Two of these upright supports, 75 mm either side of a driverless vehicle's centre line, hold the fixed shaft on which its wheel rockers swing; we need 400 a year. Measured forward from the drive axle and up from the floor, each stands on a steel frame plate at height 29, holds the 25 mm shaft at (130, 75) so that it can't turn, and carries a 25 mm square cross tube with its underside at 175, centred at 142. It also carries one side of a laser scanner's mounting plate, which spans 246 to 322 and rests on levelling rings at height 56, with M5 screws at 261 and 307 and a 4 mm dowel at 284; nothing may rise above the plate there, since the scanner looks out sideways, and a bump puts about 1.4 kN on one support.

One flat plate can do all three jobs, so I cut it by laser from 10 mm S235 and weld it to the frame. Strength doesn't set the thickness: 1.4 kN on 25 x 10 mm of bore is under 6 MPa. The edge does, because it has to take M5 threads and a dowel hole.

The top edge lies under the cross tube at 175, then slopes down to the scanner's seat and stays out of its view. The seat is cut with 2 mm of stock and milled to height 56. It is drilled and tapped in the same set-up, while the plate is loose, and the welding jig then locates on those holes.

The shaft's bore waits until after welding, when both plates are reamed in line. An M5 hole runs from the tail edge into the bore, so a set screw can press on a flat of the shaft and be reached from behind.

The model, in CadQuery:

```python
"""Pivot cheek, lying flat: X runs forward from the drive axle, Y up from the floor, Z through the thickness. Names in _Y and _Z keep the vehicle's axes, forward and up."""

import cadquery as cq

SCANNER_Y = 284
SCANNER_Z = 67
DOWEL_HOLE = 3.98
MOUNT_PLATE = (170, 76, 10)
MOUNT_SCREWS = 46
SHIM = (5.3, 10, 1)  # peeled to between 0.5 and 1.5 under each of its screws, which levels the scan plane by up to a degree
BASE_Z = 25
BASE_T = 4
BASE_TOP = BASE_Z + BASE_T
BEARER_Z = 175
CHEEK_T = 10
CHEEK_Y = (104, 316)
CHEEK_EYE = 102
CHEEK_RISE, CHEEK_FALL, CHEEK_SEAT, CHEEK_STOCK, CHEEK_TAP_L, CHEEK_DOWEL_L = 124, (160, 232), 240, 2, 10, 8
MOUNT_Z = SCANNER_Z - MOUNT_PLATE[2]
SEAT_Z = MOUNT_Z - SHIM[2]
WHEEL_D = 150
AXLE_Z = WHEEL_D / 2
PIVOT_Y = 130
LEAD_IN = 0.5
SHAFT_D = 25
SIDES = (-1, 1)
CHEEK_TAPS = [SCANNER_Y + s * MOUNT_SCREWS / 2 for s in SIDES]


(tail, nose), top = CHEEK_Y, SEAT_Z + CHEEK_STOCK

part = (
    cq.Workplane("XY")
    .polyline([(tail, BASE_TOP), (nose, BASE_TOP), (nose, top), (CHEEK_FALL[1], top), (CHEEK_FALL[0], BEARER_Z), (CHEEK_RISE, BEARER_Z), (tail, CHEEK_EYE)])
    .close()
    .extrude(CHEEK_T)
    .edges("|Z")
    .filter(lambda e: abs(e.Center().y - CHEEK_EYE) < 0.01 or abs(e.Center().x - CHEEK_FALL[1]) < 0.01)
    .fillet(6)
    .faces(">Z")
    .workplane(origin=(0, 0, 0))
    .pushPoints([(PIVOT_Y, AXLE_Z)])
    .cskHole(SHAFT_D, SHAFT_D + 2 * LEAD_IN, 90)
)

# the scanner bracket's seat
seat = cq.Workplane("XY", origin=(CHEEK_SEAT, SEAT_Z, 0)).box(nose - CHEEK_SEAT, CHEEK_STOCK, CHEEK_T, centered=False)
tail_bore = cq.Workplane("YZ", origin=(tail, AXLE_Z, CHEEK_T / 2)).circle(5 / 2).extrude(PIVOT_Y - tail)
taps = (
    cq.Workplane("XZ", origin=(0, SEAT_Z, CHEEK_T / 2))
    .pushPoints([(y, 0) for y in CHEEK_TAPS])
    .circle(5 / 2)
    .extrude(CHEEK_TAP_L)
)
dowel = (
    cq.Workplane("XY", origin=(SCANNER_Y, SEAT_Z, CHEEK_T / 2))
    .polyline([(0, 0), (DOWEL_HOLE / 2, 0), (DOWEL_HOLE / 2, -CHEEK_DOWEL_L), (0, -CHEEK_DOWEL_L - 1.1)])
    .close()
    .revolve(360, (0, 0, 0), (0, 1, 0))
)

result = part.cut(seat).cut(tail_bore).cut(taps).cut(dowel)
```
